This is the front half of a colour sensor that reads 14 mm balls about 5 mm in front of its window. Datum: centre of the front face, with z pointing out at the ball.

- Rear half: meets it at z = -16, with a 23.8 mm square outline. Two 2.2 mm tapping screws enter from the front at (8, 8) and (-8, -8).
- Circuit board: stands square to the axis with its front at z = -27. Lamps sit 2 mm from the axis toward +x, the light detector 2 mm toward -x.
- Two clear half-round light guides, together 8 mm across, 2.5 mm thick at the window and slimmer behind it.
- Lamp light must not reach the detector except by way of the ball.
- Plugging in a lead pushes the board forward with about 20 N.
- 5,000 a year.

One barrel answers both the light and the push. It stands 4 mm out of the face, to bring the window near the ball, and runs back 27 mm until it bears on the board.

Inside, a wall 1.7 mm thick at the front splits it into two half-round chambers, one for the lamps and one for the detector. Because this wall also reaches the board, no light passes round it behind the guides. Shoulders 2.5 mm below the barrel's rim seat the two guides.

The part is black ABS, injection moulded, with 1.5 mm case walls. The barrel tapers outside and its chambers widen toward the back, so its wall thins to about 1 mm at the board. Some 37 mm² remain there, and 20 N gives 0.5 MPa. The wall between the chambers also thins to 1 mm there, and light grey ABS would let some lamp light through it to the detector. Hence the black: its carbon black stops the light within that 1 mm.

The two screws sit in sunk bosses in opposite corners, clear of the barrel. Raised panels on two sides carry shallow slots at their front edges.

CAD program (FreeCAD, mm):

```python
"""Colour nose. Its barrel runs back to the board and bears on it; black ABS keeps the lamps' light from crossing the wall inside."""

import math
import FreeCAD as App
import Part
from FreeCAD import Vector

PITCH = 8.0
PLAY = 0.2  # the case is this much narrower than three pitches
RUNNING = 0.2
DRAFT = 0.7
Z = Vector(0, 0, 1)
SIDES = (-1, 1)


def span(studs):
    return studs * PITCH - PLAY


def rod(d, start, way, length):
    return Part.makeCylinder(d / 2, length, start, way)


def drafted(d, start, way, length):
    """A boss or cored hole that widens from d as it goes."""
    return Part.makeCone(d / 2, d / 2 + length * math.tan(math.radians(DRAFT + 0.3)), length, start, way)


def lean(length):
    """How far a drafted wall moves sideways over a length."""
    return length * math.tan(math.radians(DRAFT))


def tapered_box(wide, deep, height, inset):
    """A box centred on the Z axis, standing on XY, with each side moved in by inset at the top."""
    x, y = wide / 2, deep / 2
    wedge = Part.makeWedge(-x, 0, -y, inset - y, inset - x, x, height, y, y - inset, x - inset)
    return wedge.rotated(Vector(0, 0, 0), Vector(1, 0, 0), 90)


def rounded_square(size, radius, z):
    half = size / 2
    straight = half - radius
    middle = straight + radius * math.sqrt(0.5)
    edges = []
    for i in range(4):
        turn = App.Rotation(Z, 90 * i)
        corners = ((half, -straight), (half, straight), (middle, middle), (straight, half))
        a, b, c, d = [turn.multVec(Vector(x, y, z)) for x, y in corners]
        edges += [Part.LineSegment(a, b).toShape(), Part.Arc(b, c, d).toShape()]
    return Part.Wire(edges)


def tapered_block(size, radius, start, end):
    """A rounded square block that narrows from start to end."""
    inset = lean(abs(end - start))
    return Part.makeLoft([rounded_square(size, radius, start), rounded_square(size - 2 * inset, radius - inset, end)], True, True)


CASE, CASE_R, CASE_WALL = span(3), 2.5, 1.5
SCREW_AT = [Vector(s * PITCH, s * PITCH, 0) for s in SIDES]
CLEAR_D = 2.4
SINK_D = 4.5
SCREW_GRIP = 2.0
SENSOR_NOSE, SENSOR_LONG = 16.0, 40.0
JACK_LONG = 12.0
SMALL_BOARD_T = 1.0
SENSOR_PANELS = ([90, 270], 17.0, 1.7)


def cup(split_at, end, panels):
    """The outside of a case half, from the joint to its end, with raised panels on top or at both sides."""
    depth, (angles, wide, proud) = end - split_at, panels
    panel = tapered_box(wide, proud + 1, depth - 3, lean(depth - 3))
    panel = panel.translated(Vector(0, CASE / 2 + proud - (proud + 1) / 2, split_at))
    panel = panel.makeFillet(2, [e for e in panel.Edges if abs(e.CenterOfMass.z - (end - 3)) < 0.01 and abs(e.CenterOfMass.x) > 1])
    part = tapered_block(CASE, CASE_R, split_at, end)
    part = part.makeChamfer(0.6, [e for e in part.Edges if abs(e.CenterOfMass.z - end) < 0.01])
    return part.multiFuse([panel.rotated(Vector(0, 0, 0), Z, angle) for angle in angles]).removeSplitter()


def cup_room(split_at, end, size=CASE):
    return tapered_block(size - 2 * CASE_WALL, CASE_R - CASE_WALL + 0.3, split_at, end)


def nose(length, panels):
    """A front case half with two sunk screws."""
    part = cup(-length, 0, panels).cut(cup_room(-length, -CASE_WALL))
    for at in SCREW_AT:
        part = part.fuse(drafted(SINK_D + 1.6, at - Z * length, Z, length - 1))
        part = part.cut(rod(CLEAR_D, at - Z * length, Z, length))
        part = part.cut(drafted(SINK_D - 0.1, at + Z * (SCREW_GRIP - length), Z, length))
    return part.removeSplitter()


def sensor_nose():
    """Two slots lie in the front edge of each side cover."""
    part = nose(SENSOR_NOSE, SENSOR_PANELS)
    slot = tapered_box(0.8, 5, 4.5, -lean(4.5))
    for x in SIDES:
        for y in SIDES:
            part = part.cut(slot.translated(Vector(x * (CASE + 0.2) / 2, y * 6.4 / 2, -4.5)))
    return part


LENS_D, LENS_OUT, LENS_T, BARREL_D = 8.0, 4.0, 2.5, 10.6
CHAMBER_D = 7.2
SEPTUM_T = 1.7
COLOUR_BOARD_Z = JACK_LONG - SENSOR_LONG
COLOUR_FACE = COLOUR_BOARD_Z + SMALL_BOARD_T


def half_moon(d, flat, z):
    """The part of a circle beyond a chord at x = flat."""
    y = math.sqrt((d / 2) ** 2 - flat ** 2)
    low, high = Vector(flat, -y, z), Vector(flat, y, z)
    return Part.Wire([Part.Arc(low, Vector(d / 2, 0, z), high).toShape(), Part.LineSegment(high, low).toShape()])


shoulder = LENS_OUT - LENS_T
barrel_long = -1 - COLOUR_FACE
part = sensor_nose().fuse(drafted(BARREL_D, Z * LENS_OUT, Vector(0, 0, -1), LENS_OUT))
part = part.fuse(Part.makeCone(BARREL_D / 2, BARREL_D / 2 - lean(barrel_long), barrel_long, Vector(0, 0, -1), Vector(0, 0, -1)))
part = part.removeSplitter()

lens_seat = Part.Face(half_moon(LENS_D + RUNNING / 2, SEPTUM_T / 2, shoulder)).extrude(Z * LENS_T)
spread = lean(shoulder - COLOUR_FACE)
chamber = Part.makeLoft([
    half_moon(CHAMBER_D, SEPTUM_T / 2, shoulder),
    half_moon(CHAMBER_D + 2 * spread, SEPTUM_T / 2 - spread, COLOUR_FACE),
], True, True)
for turn in (0, 180):
    part = part.cut(lens_seat.rotated(Vector(0, 0, 0), Z, turn))
    part = part.cut(chamber.rotated(Vector(0, 0, 0), Z, turn))

result = part.removeSplitter()
Part.show(result)
```
